We need the saucer-shaped body of a toy quadcopter. It keeps the blades off hands and furniture, and every gram counts. Measure in mm from the floor under the middle, front +x. Four propellers 41.4 across turn at (±36, ±36), between z 20.7 and 24.8. The airframe comes up from below: arms on the diagonals with tops at z 18.4, 8.4 wide at radius 24 and 4.4 from radius 28, and a 66 x 42 deck centred at x 3 that carries the electronics, its corners cut back in arcs of radius 26 about the propellers' axes. Posts and a cable rise through the middle within radius 20. A dome's flange, 25 in radius, presses down at z 38.7. A light strip 520 long, 3.5 wide and 0.8 thick over its lamps goes round the rim, fed by two 0.55 wires that run out at x -5 on the left, toward +y. Stay within 190 across. Volume is 100,000 a year.

Foam is light and gives way at the rim when the toy hits something. It is moulded in a closed tool: the upper half forms the crown and the four ducts, the lower half cores out the underside, and four slides form the rim's groove.

The strip sets the size. At a radius of 83.1 mm the groove's floor is 522 mm round, just enough for 520, and the disc is 168 mm across. The groove is 0.9 mm deep at its upper lip, so the lamps lie just inside the rim there; the lower lip is 0.4 mm shallower.

The ducts measure about 22.8 mm in radius at the blades, 2 mm more than the tips, and widen upward for the mould. Their walls and the skin are 3 mm. The wall round the electronics stops at z 25.5, so air gets in over the deck.

Notches for the arms end at z 18.0, so the dome's pull presses the arms 0.4 mm into the foam and clamps it. Two pads with slits narrower than one wire hold the strip's leads.

The part in build123d (millimetres):

```python
"""Disc."""

from functools import cache
from math import hypot, radians, tan
from build123d import *

ROTOR_PITCH = 72  # between neighbouring rotors
ROTOR_R = hypot(ROTOR_PITCH, ROTOR_PITCH) / 2
ARMS = {"front left": 45, "rear left": 135, "rear right": 225, "front right": 315}
DRAFT = 1
DISC_R = 84
RIM_TOP, RIM_BOTTOM, LOWER_LIP_R = 30.6, 25.3, 83.6
CROWN = (56, 35.8)  # a point of the top's arc
SEAT_R, SEAT_Z = 25, 38.7  # the flat under the dome
KEEL = [(79, 19.8), (52, 13), (24, 9)]  # the arc on which the ducts' lower edges lie
GROOVE_Z, GROOVE_W, GROOVE_DEPTH = 27.7, 3.7, 0.9
DUCT_R, DUCT_DRAFT, DUCT_LIP = 23.2, 1.5, 0.8
FOAM_WALL, DUCT_WALL = 3, 3
RELIEF_W, RELIEF_TOP = 32, 12  # the step in each duct's lower edge, either side of the arm
FOAM_DRAFT = 2
FOAM_NIP = 0.4  # the dome's screws draw the arms this far into the foam
RECESS, RECESS_SILL = (68, 43), 25.5  # the room for the electronics, aired by a gap between its wall and the deck
WELL_R = 22  # the posts and the sensor cable come up through it
SLIT_X, SLIT_W = -5, 1.6  # the way of the strip's lead
SLIT_CLIPS, SLIT_CLIP = [(44, 31), (66, 28)], (8, 3.5)  # foam pads that pinch it: y and height of the lead; size
SLIT_GRIP, SLIT_GRIP_H = 0.35, 1.3  # above its lead-in each pad's slit is narrower than one wire, and takes the two one over the other
STRIP_R = DISC_R - GROOVE_DEPTH
DECK_TOP = 18.4
FLOOR = 8.7
TRAY_X = 3
ARM_W = 4.4
ARM_ROOT = 21
ARM_FLARE = [(24, 4.2), (28, ARM_W / 2 - 0.1)]  # the root widens inside the foam: radius and half width
DOWN = (Align.CENTER, Align.CENTER, Align.MAX)


def lean(height, angle=DRAFT):
    return height * tan(radians(angle))


def level(z):
    return Plane.XY.offset(z)


def round_arms(radius=0):
    return PolarLocations(radius, len(ARMS), ARMS["front left"])


def drafted(outline, start, end, angle=DRAFT):
    """The outline drawn from one height to another, narrowing as it goes."""
    with BuildPart() as prism:
        with BuildSketch(level(start)):
            add(outline)
        extrude(amount=end - start, taper=angle)
    return prism.part


def pin(d, start, end, angle=DRAFT):
    """A round boss or core pin of diameter d at its free end."""
    with BuildPart() as cone:
        with BuildSketch(Plane.XZ):
            Polygon((0, start), (d / 2 + lean(abs(end - start), angle), start), (d / 2, end), (0, end), align=None)
        revolve(axis=Axis.Z)
    return cone.part


def rounded(length, width, radius):
    with BuildSketch() as sketch:
        RectangleRounded(length, width, radius)
    return sketch.sketch


def duct(wall=0):
    return pin(2 * (DUCT_R + wall - lean(SEAT_Z, DUCT_DRAFT)), SEAT_Z + 20, 0, DUCT_DRAFT)


def under_skin(depth):
    """Three points of the top's arc, so far under it."""
    return [(SEAT_R, SEAT_Z - depth), (CROWN[0], CROWN[1] - depth), (DISC_R, RIM_TOP - depth)]


def disc_walls():
    """The ducts' tubes and the wall between them, from the keel up into the skin."""
    with BuildPart() as walls:
        with Locations((TRAY_X, 0)):
            add(drafted(rounded(RECESS[0] + 2 * FOAM_WALL + 0.2, RECESS[1] + 2 * FOAM_WALL + 0.2, 3), SEAT_Z, RECESS_SILL, 0.5))
            add(drafted(rounded(RECESS[0] + 0.2, RECESS[1] + 0.2, 3), FLOOR - 1, SEAT_Z, 0.5), mode=Mode.SUBTRACT)
        with round_arms(ROTOR_R):
            add(duct(DUCT_WALL))
        for y, z in SLIT_CLIPS:
            with Locations((SLIT_X, y)):
                add(drafted(rounded(*SLIT_CLIP, 1), SEAT_Z, z - 1.5))
        with BuildSketch(Plane.XZ):
            with BuildLine():
                top = under_skin(FOAM_WALL / 2)
                Polyline(KEEL[-1], (0, KEEL[-1][1]), (0, top[0][1]), top[0])
                ThreePointArc(*top)
                Line(top[-1], KEEL[0])
                ThreePointArc(*KEEL)
            make_face()
        revolve(axis=Axis.Z, mode=Mode.INTERSECT)
    return walls.part


@cache
def disc_notches():
    """What the airframe and the strip's lead take out of the walls."""
    with BuildPart() as notches:
        with round_arms(ARM_ROOT + 4):
            add(drafted(rounded(14, 2 * ARM_FLARE[0][1] + 0.4, 1), FLOOR - 1, DECK_TOP - FOAM_NIP, FOAM_DRAFT))
            add(drafted(rounded(30, RELIEF_W, 1), FLOOR - 1, RELIEF_TOP, FOAM_DRAFT))
        for y, z in SLIT_CLIPS:
            with BuildSketch(Plane.XZ.offset(-y)), Locations((SLIT_X, z)):
                side = [(SLIT_W / 2, -1.5), (SLIT_GRIP / 2 + lean(SLIT_GRIP_H, FOAM_DRAFT), -SLIT_GRIP_H / 2), (SLIT_GRIP / 2, SLIT_GRIP_H / 2)]
                Polygon(*side, *[(-u, v) for u, v in reversed(side)], align=None)
            extrude(amount=SLIT_CLIP[1], both=True)
        with Locations((SLIT_X, DISC_R - 2, GROOVE_Z + 0.4)):
            Box(SLIT_W, 8, 8, align=DOWN)
    return notches.part


groove_top, groove_bottom, inner = GROOVE_Z + GROOVE_W / 2, GROOVE_Z - GROOVE_W / 2, STRIP_R - FOAM_WALL
with BuildPart() as disc:
    with BuildSketch(Plane.XZ):
        with BuildLine():
            top, under = under_skin(0), under_skin(FOAM_WALL)
            ThreePointArc(*top)
            ThreePointArc(*under)
            Line(top[-1], under[-1])
            Polyline(top[0], (WELL_R, SEAT_Z), (WELL_R + 0.1, SEAT_Z - FOAM_WALL), under[0])
        make_face()
        Polygon((inner, RIM_BOTTOM - 0.4), (STRIP_R, RIM_BOTTOM - 0.4), (LOWER_LIP_R, RIM_BOTTOM), (LOWER_LIP_R, RIM_TOP - 1), (inner - 0.2, RIM_TOP - 1), align=None)
        Polygon((STRIP_R, groove_bottom), (DISC_R, groove_bottom), (DISC_R, groove_top), (STRIP_R, groove_top), align=None, mode=Mode.SUBTRACT)
    revolve(axis=Axis.Z)
    add(disc_walls())
    with round_arms(ROTOR_R):
        add(duct(), mode=Mode.SUBTRACT)
    mouths = [edge for edge in disc.edges(Select.NEW) if edge.geom_type == GeomType.BSPLINE and edge.bounding_box().min.Z > RIM_TOP]
    fillet(mouths, DUCT_LIP)
    add(disc_notches(), mode=Mode.SUBTRACT)

result = disc.part
```
